Design the power key for the underside of a small camera drone. A fingertip presses it through the belly cover, and it works a switch on the circuit board above.

Take the middle of the key's opening as origin, with z = 0 on the cover's flat inner face and z up into the aircraft. The opening is 7.5 x 5.7 mm, long side along x, with corners of about 2.6 mm. The cover's outer skin is at z = -1.2. The switch's tip is at z = 4.05, over the origin, and needs 0.2 mm of stroke.

The flat inner face runs from x = -22.9 to 6.5 and is 7.8 mm wide. A light guide covers it from x = -22.1 to -6.9, within 1.5 mm of the centre line. Away from the key, stay below z = 3.

The key must return by itself, not rattle and not fall out. 300,000 a year, dry use.

One moulding can be key, plunger and return spring together, which saves a loose spring and its assembly. I choose PC-ABS, injection moulded between two plates.

The key is 7.2 x 5.4 mm, so it has 0.15 mm of gap all round, and its face lies flush with the skin. A 1.8 mm plunger ends at z = 3.7. That leaves 0.35 mm of free travel before the switch, and 0.55 mm in all.

A leaf beside the light guide carries the key. It is 1.2 mm wide, 1 mm thick and free over 8.4 mm, and its far end is a small pad for bonding to the cover. The pad stands 0.1 mm proud, so the leaf doesn't rub on the cover. The plunger is 9.6 mm from the pad, and 3.6 mm to the side of the leaf's middle, so the leaf twists as well as bends. At 2400 MPa, bending gives 1.23 mm per newton at the plunger and twist 0.62, so full travel takes 0.55 / 1.85 = 0.3 N, besides the switch's own force. Bending makes 0.36 mm of the travel, and strains the leaf by 1.5 x 1 x 0.36 / 9.6² = 0.6 %. The leaf also holds the key in its opening.

The model, in OpenSCAD:

```openscad
// Power button. The key, its plunger, and a leaf whose far end is bonded to the belly cover.

$fn = 96;

DRAFT = 1.0;
KEY_LEAF = 9.6;

key_size = [7.2, 5.4];
key_r = 2.5;
key_bottom = -1.2;
top = 1.1;
leaf_bottom = 0.1;

// A round boss of diameter d at its start, narrowing by the draft toward its end.
module peg(start, end, d, draft = DRAFT) {
    high = end - start;
    translate([0, 0, start])
        cylinder(h = high, r1 = d / 2, r2 = d / 2 - high * tan(draft));
}

module key() {
    translate([0, 0, key_bottom])
        linear_extrude(top - key_bottom)
            offset(r = key_r)
                square(key_size - 2 * [key_r, key_r], center = true);
}

module leaf() {
    translate([0, 0, leaf_bottom])
        linear_extrude(top - leaf_bottom)
            polygon([
                [1.2, 2], [-1.2, 2], [-1.2, 3], [-KEY_LEAF, 3],
                [-KEY_LEAF, 2.4], [-13, 2.4], [-13, 4.2], [1.2, 4.2]
            ]);
}

// The bonded end of the leaf, standing slightly below the rest of it.
module bonded_end() {
    translate([-13, 2.4, 0])
        cube([13 - KEY_LEAF, 1.8, top]);
}

union() {
    key();
    leaf();
    bonded_end();
    peg(1, 3.7, 1.8);
}
```
